- Carries one drawer slide of a heavy rack unit, inward of the cabinet's mounting rails.
- Datum: midway between front and rear rails, at the slide's height, on the rails' inner side face.
- M6 threads in the rails: 340 mm forward and back. Each side face runs from 320 to 370 mm.
- The slide's back lies 44.8 mm inward. It is 12.7 mm thick and 53 mm high, with M5 screws 290 mm forward and back.
- Screw heads of 10.5 mm stand on the rails 39.2 mm below the M6 threads, at the lowest position.
- Units repeat every 133.35 mm.
- Worst load: half of a 58 kg battery pack, pulled out until its centre is 510 mm forward.
- 2,400 a year.

The gap of 44.8 mm has to be bridged at two rails and open to a slide in between, which is a hat section. I fold it from 2.5 mm S235, 710 mm long and 120 mm high, which leaves 13 mm to the next one up.

With the battery out, its 285 N acts 170 mm ahead of the front rail screw. That screw carries 285 × 850 / 680 = 356 N, and the rear one is pulled up by 71 N. The load also hangs up to 57.5 mm inward of the rail, at the unit's flank. The tall foot bears 60 mm below its screw, so the screw's pull is at most about 340 N.

The slide's M5 holes are tapped straight into the web, so nothing stands behind it. Two 13 mm holes in the feet clear the rail's own screw heads, and the same piece then serves every height.

Laser, tap, fold and powder coat, with threads masked.

The model, in CadQuery:

```python
"""Slide bracket. A hat section that brings a slide in from the rails, which lie on x = 0."""

import cadquery as cq

RACK_W = 600
FRAME_T = 2.5
M6_CLEAR = 6.6
FLOOR_Z = 90
HEAD_Z = 1962
CLEAR_H, MID_Z = HEAD_Z - FLOOR_Z, (HEAD_Z + FLOOR_Z) / 2
POST_W = 25
STRUT_H = 60
STRUT_PITCH = (CLEAR_H - STRUT_H) / 2
STRUT_Z = (MID_Z - STRUT_PITCH, MID_Z, MID_Z + STRUT_PITCH)
FIX_Y = 340
U = 44.45
UNITS = 42
RAIL_CLEAR = 450
RAIL_W = RACK_W / 2 - POST_W - RAIL_CLEAR / 2
U_Z = MID_Z - UNITS * U / 2
UPS_W = 430
SLIDE_T = 12.7
OUTER_SCREWS = (-290, 290)
BRACKET_H = 120
BRACKET_L = 710
RAIL_SIDE = RAIL_CLEAR / 2 + RAIL_W - FRAME_T
SIDES = (-1, 1)


def level(first, n):
    """The height of the middle of n units from unit number first."""
    return U_Z + U * (first - 1 + n / 2)


reach, web = RAIL_SIDE - UPS_W / 2 - SLIDE_T - FRAME_T, FIX_Y - 18
half = [(0, BRACKET_L / 2), (0, web), (-reach, web)]
back = [(-FRAME_T, BRACKET_L / 2), (-FRAME_T, web + FRAME_T), (-reach - FRAME_T, web + FRAME_T)]
outline = half + [(x, -y) for x, y in half[::-1] + back] + back[::-1]

part = (
    cq.Workplane("XY")
    .polyline(outline)
    .close()
    .extrude(BRACKET_H / 2, both=True)
    # inside of the bends, then outside
    .edges("|Z and (not (<X or >X or <Y or >Y))")
    .fillet(FRAME_T)
    .edges("|Z and (<X or >X) and (not (<Y or >Y))")
    .fillet(2 * FRAME_T)
)

result = (
    part.copyWorkplane(cq.Workplane("YZ"))
    .pushPoints([(s * FIX_Y, STRUT_Z[0] - level(1, 3)) for s in SIDES])
    .hole(13)  # room for a rail's screws
    .copyWorkplane(cq.Workplane("YZ"))
    .pushPoints([(y, 0) for y in OUTER_SCREWS])
    .hole(5)
    .copyWorkplane(cq.Workplane("YZ"))
    .pushPoints([(s * FIX_Y, 0) for s in SIDES])
    .hole(M6_CLEAR)
)
```
